- Each of a drone's six motor pods has a status lamp that shines down through a window. This part covers the window and lets the light out, also to the sides.
- Window: 9 x 27 mm in the pod's flat underside.
- Flat land round it: 18 x 38 mm, painted aluminium, centred on the window.
- The lamp sits inside the pod. Nothing presses on the cover from within.
- Nothing else is fixed to the pod there, and no screws are available.
- Rain, rinsing water, fertiliser mist and sunlight reach it. Water must not get in round its edge.
- Needed: 18,000 a year.

The part must be clear, tough and tight, and has no screws to hold it. I mould it in polycarbonate and bond it to the land.

It is a shallow cup, 16 x 34 mm at the mouth and 7 mm deep. A lip widens the mouth to 16.6 x 34.6 mm, which stays inside the 18 x 38 mm land. The hollow is 12 x 30 mm there, so the bonding face is 2.3 mm wide all round and lies 1.5 mm outside the window. Glue that squeezes inward has room before it reaches the light.

The sides lean in by 12 degrees. They send light outward as well as down, and the part leaves a plain two-part mould without slides. The side walls and the floor are about 2 mm thick. How the plastic and the bond stand up to the spray chemicals is still to be tested.

The part in build123d (millimetres):

```python
"""Pod lens."""

from build123d import *

DRAFT = 1
LAMP_SIZE = (16, 34)
ADD, CUT = Mode.ADD, Mode.SUBTRACT


def oblong(w, h, r=0, at=(0, 0), plane=Plane.XY):
    with BuildSketch(plane) as sketch:
        with Locations(at):
            if 2 * r >= min(w, h):
                SlotOverall(max(w, h), min(w, h), rotation=90 * (h > w))
            elif r:
                RectangleRounded(w, h, r)
            else:
                Rectangle(w, h)
    return sketch.sketch


def drafted(sketch, *heights, mode=ADD, draft=DRAFT):
    """Extrudes a sketch to each height, narrowing by the draft."""
    face = sketch.face()
    for height in heights:
        base = Plane(face.center(), z_dir=face.normal_at() * height)
        prism = extrude(face, abs(height), base.z_dir, mode=Mode.PRIVATE).solid()
        add(prism.draft(prism.faces().filter_by(base, reverse=True), base, draft), mode=mode)


with BuildPart() as lens:
    drafted(oblong(*LAMP_SIZE, 4), -7, draft=12)
    drafted(oblong(*(size - 4 for size in LAMP_SIZE), 2), -5, mode=CUT, draft=12)
    extrude(oblong(*(size + 0.6 for size in LAMP_SIZE), 4) - oblong(*(size - 2 for size in LAMP_SIZE), 3), -1.5)

result = lens.part
```
